Please design the short bar that takes the top of a front damper on a light vehicle's welded frame. It spans the 150 mm gap between two upright 40 mm square posts. Take the middle of that gap, on the posts' centre plane, as datum.

The damper's clevis is welded to the bar's outboard side. Its back is 44 mm long fore and aft, 30 mm high, and its middle lies 11 mm forward and 20 mm outboard of the datum; the pin is 45 mm outboard, at the datum's height. In a bump the damper pushes with 3.7 kN: 3.2 kN up and 1.9 kN inboard.

The frame is welded, coated and used outdoors. 60 a year.

The bar is a piece of the posts' own section, 40 × 40 × 2 mm tube in S235. Its outer face then lies flush with theirs, where the clevis wants its back, and both ends take square saw cuts. Top and bottom butt on the posts' flats; the two sides meet the posts' 4 mm corner radii, and the weld fills the groove there.

Taken as freely supported, the load, 64 mm from the front end and 86 mm from the rear, bends it by 3.2 kN × 64 × 86/150 = 117 N m upward and 70 N m inward. With about 3.5 cm³ each way, the corners see about 53 MPa. The pin stands 45 mm off the axis, so the bar is also twisted by 144 N m, of which the front end, the nearer, takes 86/150, or 83 N m: about 14 MPa.

Both ends are closed by welding, so a 5 mm vent in the underside lets the hot air out.

CAD program (build123d, mm):

```python
"""Damper bar."""

from build123d import *

TUBE, TUBE_WALL, VENT = 40, 2, 5
UPPER_SPAN = 95
LOW = (Align.CENTER, Align.CENTER, Align.MIN)
ENDWAYS = Plane.YZ  # sketch in y and z; extrudes forward


def pegs(d, spots, start, end, plane=Plane.XY, mode=Mode.ADD):
    """Cylinders at spots of a plane, from start to end along its normal."""
    with Locations(plane.offset(min(start, end))), Locations(*spots):
        Cylinder(d / 2, abs(end - start), align=LOW, mode=mode)


def holes(d, spots, plane=Plane.XY, start=-2000, end=2000):
    pegs(d, spots, start, end, plane, Mode.SUBTRACT)


def tube(length, size=TUBE):
    with BuildSketch(ENDWAYS) as section:
        RectangleRounded(size, size, 2 * TUBE_WALL)
        RectangleRounded(size - 2 * TUBE_WALL, size - 2 * TUBE_WALL, TUBE_WALL, mode=Mode.SUBTRACT)
    extrude(section.sketch, length / 2, both=True)


length = 2 * UPPER_SPAN - TUBE
size = TUBE

with BuildPart() as part:
    tube(length, size)
    holes(VENT, [(0, 0)], end=0)

result = part.part
```
